Rain must not get under the lift-off hood that covers a drone's batteries and electronics. This part seals hood to deck. Datum: the deck's centre, sides facing 0°, 60° and so on.

- The hood's flat rim runs from 173 to 181 mm out at the six sides; its corners are cut at 200.5 mm, where the rim begins 197.7 mm out. Held down, it stands 3.4 mm above the deck.
- At 0°, 120° and 240° the rim is notched to 175.4 mm. Behind each notch a steel hook, 28 mm wide at its foot, stands on the deck from 176.1 mm outward.
- Screw heads, 7.6 mm across and 2.2 mm high, stand 166 and 190 mm out towards each corner, 15 mm either side of its centreline.
- Three latches pull with about 40 N each.
- The hood comes off at every battery change.
- 150 a year.

Only 120 N is available round more than a metre of rim, so the seal must be soft. I use semi-closed-cell foam, 5 mm thick, which the 3.4 mm gap squeezes by 1.6 mm. Solid rubber would need far more force for that.

It is one flat ring with adhesive on the deck side, so it stays put when the hood is lifted. The outside follows the rim. The inside is a hexagon 164 mm to each side, wider than the rim needs, which gives the adhesive 17 mm at the sides.

At the three hooks the outline steps in to 175.4 mm over a width of 36 mm, and 11.4 mm of foam runs on behind them unbroken. The notched rim presses only 2.4 mm of that, from 173 to 175.4 mm, and 1.7 mm if the hood sits 0.7 mm off centre, against a hook. At the six cut corners it presses only 2.8 mm, and less off centre. These nine places are the seal's weak spots: with the batteries and electronics out, hose the first hood down there and look for water inside before more are cut. The inner screw heads lie within the opening. Holes of 8.4 mm clear the outer ones, so the foam lies flat and the seal passes outside them. Laser cutting needs no tool, which suits 150 a year.

The model, in build123d:

```python
"""Canopy gasket."""

import math
from build123d import *

BUTTON_HEAD = {3: (5.7, 1.65, 2), 4: (7.6, 2.2, 2.5), 5: (9.5, 2.75, 3)}  # ISO 7380: across, high, key
ARM_BEARINGS = [30 + 60 * k for k in range(6)]
LATCH_FACES = (0, 120, 240)
HINGE_R = 214
BLOCK_SCREW_Y = 15
BLOCK_SCREWS = [(x, side * BLOCK_SCREW_Y) for x in (-48, -24) for side in (-1, 1)]
BRIM_FLAT = 181
BRIM_CORNER = 200.5
BRIM_NOTCH = 175.4
GASKET_T = 5
GASKET_IN = 164
KEEPER_W = 28


def turned(point, angle):
    """A point or corner turned about the origin."""
    c, s = math.cos(math.radians(angle)), math.sin(math.radians(angle))
    return (c * point[0] - s * point[1], s * point[0] + c * point[1], *point[2:])


def profile(corners, plane=Plane.XY):
    """A sketch through corners (x, y) or (x, y, radius)."""
    with BuildSketch(plane) as sketch:
        Polygon(*[corner[:2] for corner in corners], align=None)
        for x, y, *radius in corners:
            if any(radius):
                fillet(sketch.vertices().sort_by_distance((x, y, 0))[0], radius[0])
    return sketch.sketch


def cut_hexagon(flat, corner, radius, sides=None):
    """Corners of a hexagon cut square at each arm; sides gives further corners along a side, by its bearing."""
    half = (flat - corner * math.cos(math.radians(30))) * 2
    corners = []
    for face in range(0, 360, 60):
        corners += [turned(c, face) for c in (sides or {}).get(face, [])]
        corners += [turned((corner, y, radius), face + 30) for y in (-half, half)]
    return corners


def tab(root, reach, middle, width, root_radius, tip_radius):
    """Corners of a tab or notch on a side that runs along +y."""
    low, high = middle - width / 2, middle + width / 2
    return [(root, low, root_radius), (reach, low, tip_radius), (reach, high, tip_radius), (root, high, root_radius)]


HINGE_HOLES = [turned((HINGE_R + x, y), a) for a in ARM_BEARINGS for x, y in BLOCK_SCREWS]
GASKET = cut_hexagon(BRIM_FLAT, BRIM_CORNER, 6, dict.fromkeys(LATCH_FACES, tab(BRIM_FLAT, BRIM_NOTCH, 0, KEEPER_W + 8, 2.5, 2.5)))

with BuildPart() as gasket:
    extrude(profile(GASKET), GASKET_T)
    with BuildSketch() as opening:
        RegularPolygon(GASKET_IN, 6, major_radius=False, rotation=30)
        fillet(opening.vertices(), 6)
    extrude(amount=GASKET_T, mode=Mode.SUBTRACT)
    with Locations(*HINGE_HOLES):  # the seal passes outside these heads
        Hole(BUTTON_HEAD[4][0] / 2 + 0.4)

result = gasket.part
```
